We need the sheet for a servo motor's stator stack, 640,000 a year, 320 to each 160 mm stack.

All sizes are from the motor's axis. The stack is shrunk into an aluminium housing with a 160 H7 bore and must stay tight with the housing at 118 °C; the housing can be heated to 150 °C for fitting. Inside turns a six-pole magnet rotor of 100 mm diameter with 1 mm of air gap, up to 3000 rpm. The three-phase winding has 36 coil sides, each 10 turns of 4.9 mm² in a 0.25 mm liner, closed by a wedge. A 6 mm pin comes in radially from the housing to a radius of 77.5 mm and must clock the stack. The sheets must hold together as one stack before they are wound, and whatever joins them must stay clear of the housing's bore.

At 640,000 a year a progressive die is the only sensible tool. The field alternates at 150 Hz at full speed, which 0.5 mm M400-50A handles at moderate loss.

The outside is 160.24 mm. At 118 °C the housing outgrows the steel by 11e-6 x 98 x 160 = 0.17 mm, so 0.07 mm of grip is left, or 0.03 mm in the widest H7 bore; at 150 °C the stack still drops in.

The 36 slots leave parallel teeth 3.8 mm wide, so flux density stays even along them. Each slot has about 122 mm² for 49 mm² of copper, a fill of 40% before liner and wedge. Its mouth is 2.6 mm, and the tooth tips hold the wedge. The slots end at 70.5 mm radius, which leaves a yoke of 9.6 mm, or 6.5 mm under the keyway.

A keyway 6.2 mm wide, down to 77 mm radius, takes the pin. The stack is welded along six notches behind teeth, 2 mm deep, which keep the seams below the outside.

The part in build123d (millimetres):

```python
"""Stator lamination."""

from math import atan2, copysign, cos, pi, tan
from build123d import *

STATOR_D, STATOR_BORE, STATOR_SHRINK = 160, 102, 0.24  # H7/v6: still tight in the hot aluminium housing
SHEET = 0.5
SLOTS, TOOTH_W, SLOT_MOUTH = 36, 3.8, 2.6
SLOT_LIP_R, SLOT_TOP_R, SLOT_ROOT_R, SLOT_CORNER = 52, 53, 70.5, 1
WELDS, WELD_NOTCH = 6, 4
KEYWAY_W = 6.2
KEYWAY_R = 77
CUT = Mode.SUBTRACT


def corners(points):
    """Where each corner of a closed outline is entered and left, and its radius, positive in a left turn."""
    found = []
    for before, corner, after in zip([points[-1], *points], points, [*points[1:], points[0]]):
        here, radius = Vector(*corner[:2]), corner[2] if len(corner) > 2 else 0
        a, b = (here - Vector(*before[:2])).normalized(), (Vector(*after[:2]) - here).normalized()
        turn = atan2(a.cross(b).Z, a.dot(b))
        reach = radius * abs(tan(turn / 2))
        found.append((here - a * reach, here + b * reach, copysign(radius, turn)))
    return found


def outline(points, plane=Plane.XY):
    """A closed outline; a point's third number rounds that corner."""
    turns = corners(points)
    with BuildSketch(plane) as sketch:
        with BuildLine():
            add([Edge.make_line(a[1], b[0]) for a, b in zip(turns, [*turns[1:], turns[0]])]
                + [Edge.make_tangent_arc(start, Vector(*p[:2]) - start, end) for p, (start, end, radius) in zip(points, turns) if radius])
        make_face()
    return sketch.sketch


def mirrored(points):
    """A half outline and its mirror image about x."""
    return [*points, *((p[0], -p[1], *p[2:]) for p in reversed(points))]


def slot_wall(r, inset=0):
    """A point of the wall of the slot that lies along x; the teeth are parallel."""
    half_pitch = pi / SLOTS
    return r, r * tan(half_pitch) - (TOOTH_W / 2 + inset) / cos(half_pitch)


SLOT = mirrored([(STATOR_BORE / 2 - 1, SLOT_MOUTH / 2), (SLOT_LIP_R, SLOT_MOUTH / 2), slot_wall(SLOT_TOP_R), (*slot_wall(SLOT_ROOT_R), SLOT_CORNER)])
KEYWAY = [(x * KEYWAY_W / 2, y, 0.5) for x, y in ((-1, KEYWAY_R), (1, KEYWAY_R), (1, STATOR_D / 2 + 1), (-1, STATOR_D / 2 + 1))]
TOOTH_TURN = 180 / SLOTS

with BuildPart() as lamination:
    with BuildSketch():
        Circle((STATOR_D + STATOR_SHRINK) / 2)
        Circle(STATOR_BORE / 2, mode=CUT)
        with PolarLocations(0, SLOTS):
            add(outline(SLOT), mode=CUT)
        with PolarLocations(STATOR_D / 2, WELDS, TOOTH_TURN):
            Circle(WELD_NOTCH / 2, mode=CUT)
        add(outline(KEYWAY), mode=CUT)
    extrude(amount=SHEET)

result = lamination.part
```
